- Joins a standard plain-back 200 mm chuck to the spindle nose of a balancing machine.
- Datum: the nose's face, on the spindle axis; up is positive.
- Nose: face 100 across, with a recess 70 H7, 8 deep. In the recess's floor are three M10 threads, 19 deep, on a 46 circle.
- Chuck: recess 165 across, 5 deep; three M10 threads, 22 deep, on a 180 circle, turned 60° from those of the nose. Its through bore is 65.
- The nose's screws must be reached through that bore with the chuck in place.
- A dial turning with the spindle lies 8 below the datum.
- Load: 42 kg rotor, and 1.4 kN sideways at 87 above the datum, up to 2500 r/min.
- Each 0.01 mm off centre reads as 10 g·mm per kg of rotor.
- Needed: 60 a year.

Centring rules this part, so it is a turned C45 disc with a spigot on each side: 69.98 across and 6 long for the nose, 164.98 and 4 high for the chuck. Both are 0.02 under their recesses and shorter than these are deep, so the flat faces seat, not the spigots' ends.

The body is 12 thick, which keeps the chuck low over the bearings. Its rim matches the chuck's 200.

The side force tips the joint with 1400 N x 0.087 m = 122 N·m. Three nose screws at only 10 kN each hold 30 kN x 0.049 m = 1470 N·m over the nose's face, so the small 46 circle is enough. Their 16 mm heads reach 62 across and pass through the 65 bore.

The chuck's screws come from below. Counterbores 17 wide and 6 deep take low heads flush, clear of the dial. All six holes are 11, so the spigots alone centre.

CAD program (build123d, mm):

```python
"""Chuck adapter."""

from math import cos, radians, sin
from build123d import *

Z = Vector(0, 0, 1)
CUT = Mode.SUBTRACT
CLEAR = {3: 3.4, 4: 4.5, 5: 5.5, 6: 6.6, 8: 9, 10: 11, 12: 13.5}  # ISO 273 medium


def bolt_circle(d, count, start=0):
    return [(d / 2 * cos(radians(start + 360 * k / count)), d / 2 * sin(radians(start + 360 * k / count))) for k in range(count)]


RECESS_D = 70
SLIP = 0.02  # g6 on both spigots
ADAPTER_T, ADAPTER_PILOT, ADAPTER_SINK = 12, 6, 6
CHUCK_D = 200
CHUCK_TURN = -87  # direction of the first jaw
CHUCK_SPIGOT, CHUCK_SPIGOT_H = 165, 4  # plain-back chuck 200, GB/T 4346
CHUCK_SCREWS = bolt_circle(180, 3, CHUCK_TURN)
NOSE_SCREWS = bolt_circle(46, 3, CHUCK_TURN + 60)  # reached through the bore, between the jaws


def lift(points, z, at=(0, 0)):
    return [(x + at[0], y + at[1], z) for x, y in points]


def facing(points, way):
    """A place at each point, with its z along way."""
    return [Plane(p, z_dir=way).location for p in points]


def boss(points, way, d, length, mode=Mode.ADD):
    with Locations(*facing(points, way)):
        Cylinder(d / 2, length, align=(Align.CENTER, Align.CENTER, Align.MIN), mode=mode)


def drill(points, way, d, depth):
    boss(points, way, d, depth, CUT)


def turned(profile, mode=Mode.ADD):
    """Revolves an outline of (radius, z) about z."""
    with BuildSketch(Plane.XZ) as section:
        Polygon(*profile, align=None)
    return revolve(section.sketch, Axis.Z, mode=mode)


pilot, rim, spigot, top = (RECESS_D - SLIP) / 2, CHUCK_D / 2, (CHUCK_SPIGOT - SLIP) / 2, ADAPTER_T + CHUCK_SPIGOT_H
with BuildPart() as adapter:
    turned([(0, -ADAPTER_PILOT), (pilot - 1, -ADAPTER_PILOT), (pilot, 1 - ADAPTER_PILOT), (pilot, 0), (rim - 1, 0), (rim, 1), (rim, ADAPTER_T - 1),
            (rim - 1, ADAPTER_T), (spigot, ADAPTER_T), (spigot, top - 0.5), (spigot - 0.5, top), (0, top)])
    drill(lift(NOSE_SCREWS + CHUCK_SCREWS, top), -Z, CLEAR[10], top + ADAPTER_PILOT)
    drill(lift(CHUCK_SCREWS, 0), Z, 17, ADAPTER_SINK)

result = adapter.part
```
